Hollow rotor shaft for a robot joint motor. Depths run rearward from the back end of the sun gear's working teeth.

- Sun gear: its teeth (32, module 0.5, tips cut to 16.4 mm) go on from 0 to 3.5 mm and must drive the sun from this shaft; then a 13.97 mm shank to 11 mm.
- Ball bearings 20 × 27 × 4 at 0.6 and 11.8 mm.
- Rotor cup: 22 mm bore from 5.3 to 7.8 mm, with six M2.5 screws from the front on a 29.4 mm circle.
- Sensor hub: 19.99 mm bore, pressed on from 15.8 to 19.5 mm.
- A tube 10.8 mm across turns inside. Its bearing, 15 mm outside, sits at 11.8 to 15.8 mm, must slide, and may take no thrust.
- Room round the shaft behind the cup: 38 mm, to 11.5 mm.
- 13.4 N m peak, 3,610 rpm. 500 a year.

Two bearings, a cup and a sun must run on one axis, so the 14 and 15.01 mm bores are ground in one chucking from the rear, then both 20.01 mm journals and the cup's pilot together on an arbor in those bores. I use 42CrMo4, as the walls are thin and the flange is tapped.

The spline is cut on a gear shaper in a 15.2 mm bore, as the 14 mm bore behind it lets no broach through, and runs out in a relief of 17 mm. At 7.9 mm mean radius its 32 teeth carry 13.4 / 0.0079 = 1,700 N, or about 25 MPa on their flanks if all bear. The relief leaves the weakest section, 1.5 mm of wall, where torsion gives 18 MPa. Behind it a 14 mm bore guides the sun's shank.

A flange 34.6 mm across and 3 mm thick takes the cup's screws, with a 21.98 mm pilot in front. Shoulders of 22 mm stop both bearings. At the rear the bore is 15.01 mm, and its shoulder lies 1 mm ahead of the tube's bearing. The sun's shank stands 0.2 mm out of that shoulder, so the bearing can slide 0.8 mm forward.

The model, in CadQuery:

```python
"""Motor shaft.

Stations count rearward from the joint's front face: the brief's depth 0 is station 45. The solid has z = 0 there, and its depths run toward -z.
"""

from math import acos, cos, degrees, pi, radians, sin, tan
import cadquery as cq


def polar(radius, angle):
    return (radius * cos(radians(angle)), radius * sin(radians(angle)))


EDGE = 0.3
SMALL_EDGE, BORE_EDGE = 0.2, 0.1
BEARING_FIT, SEAT_PLAY = 0.01, 0.01  # k5 to m5 on shafts, G6 in bores
TUBE_FLOAT = 1  # ahead of the tube bearing's outer ring, which slides in the motor shaft: rotor and output are each located by their own bearing
PRESSURE_ANGLE = 20
WALL_REAR = 49.6
CUP_REAR = 52.8
SHAFT_FRONT, SPLINE_END, SHAFT_FLANGE, SHAFT_REAR = 45, 48.5, 55.8, 65
REAR_BEARING = 56.8
B6704 = (20, 27, 4)
B6700 = (10, 15, 4)

IN_SPLINE = (0.5, 32, 16.5, 0.5 * (32 - 2.5), 0)  # module, teeth, tip, root, thinning
SUN_SHANK = 14
CUP_PILOT = 22


def flanks(gear):
    """The points of each flank in turn, anticlockwise; the first tooth lies on +x."""
    module, teeth, tip, root, thinning = gear
    pitch_r, alpha = module * teeth / 2, radians(PRESSURE_ANGLE)
    half = (pi * module / 2 - thinning) / 2 / pitch_r + tan(alpha) - alpha
    radii = [(root + (tip - root) * k / 5) / 2 for k in range(6)]
    rolls = [acos(min(1, pitch_r * cos(alpha) / r)) for r in radii]
    flank = [(r, degrees(half - tan(roll) + roll)) for r, roll in zip(radii, rolls)]
    return [[polar(r, 360 / teeth * k - way * angle) for r, angle in flank[::way]] for k in range(teeth) for way in (1, -1)]


def toothed(gear):
    lines = flanks(gear)
    outline = cq.Workplane("XY").moveTo(*lines[0][0])
    for k, line in enumerate(lines):
        if k:
            outline = outline.lineTo(*line[0])
        outline = outline.spline(line[1:], includeCurrent=True)
    return outline.close()


seat_r = (B6704[0] + BEARING_FIT) / 2
pilot_r = (CUP_PILOT - 0.02) / 2
flange_r = 34.6 / 2
shoulder_r = 22 / 2
tube_r = (B6700[1] + SEAT_PLAY) / 2
shank_r = SUN_SHANK / 2
spline_r = 15.2 / 2
groove_r = 17 / 2
tube_front = REAR_BEARING - TUBE_FLOAT
groove_end = SPLINE_END + 2

# (radius, station)
section = [
    # outside, front to rear
    (seat_r - SMALL_EDGE, SHAFT_FRONT),
    (seat_r, SHAFT_FRONT + SMALL_EDGE),
    (seat_r, WALL_REAR),
    (pilot_r - SMALL_EDGE, WALL_REAR),
    (pilot_r, WALL_REAR + SMALL_EDGE),
    (pilot_r, CUP_REAR),
    (flange_r - EDGE, CUP_REAR),
    (flange_r, CUP_REAR + EDGE),
    (flange_r, SHAFT_FLANGE - EDGE),
    (flange_r - EDGE, SHAFT_FLANGE),
    (shoulder_r, SHAFT_FLANGE),
    (shoulder_r, REAR_BEARING - SMALL_EDGE),
    (shoulder_r - SMALL_EDGE, REAR_BEARING),
    (seat_r, REAR_BEARING),
    (seat_r, SHAFT_REAR - SMALL_EDGE),
    (seat_r - SMALL_EDGE, SHAFT_REAR),
    # inside, rear to front
    (tube_r + SMALL_EDGE, SHAFT_REAR),
    (tube_r, SHAFT_REAR - SMALL_EDGE),
    (tube_r, tube_front),
    (shank_r + BORE_EDGE, tube_front),
    (shank_r, tube_front - BORE_EDGE),
    (shank_r, groove_end + BORE_EDGE),
    (shank_r + BORE_EDGE, groove_end),
    (groove_r, groove_end),
    (groove_r, SPLINE_END),
    (spline_r, SPLINE_END),
    (spline_r, SHAFT_FRONT + SMALL_EDGE),
    (spline_r + SMALL_EDGE, SHAFT_FRONT),
]

shaft = (
    cq.Workplane("XZ")
    .polyline([(r, SHAFT_FRONT - station) for r, station in section])
    .close()
    .revolve(360, (0, 0, 0), (0, 1, 0))
)

# cup screws: M2.5, through the flange
shaft = (
    shaft.copyWorkplane(cq.Workplane("XY", origin=(0, 0, SHAFT_FRONT - CUP_REAR)))
    .polarArray(14.7, 0, 360, 6)
    .cskHole(2.5, 2.5 + 0.4, 90, depth=4)
)

# internal spline
broach = toothed(IN_SPLINE).extrude(SPLINE_END - SHAFT_FRONT + 1, both=True)

result = shaft.cut(broach)
```
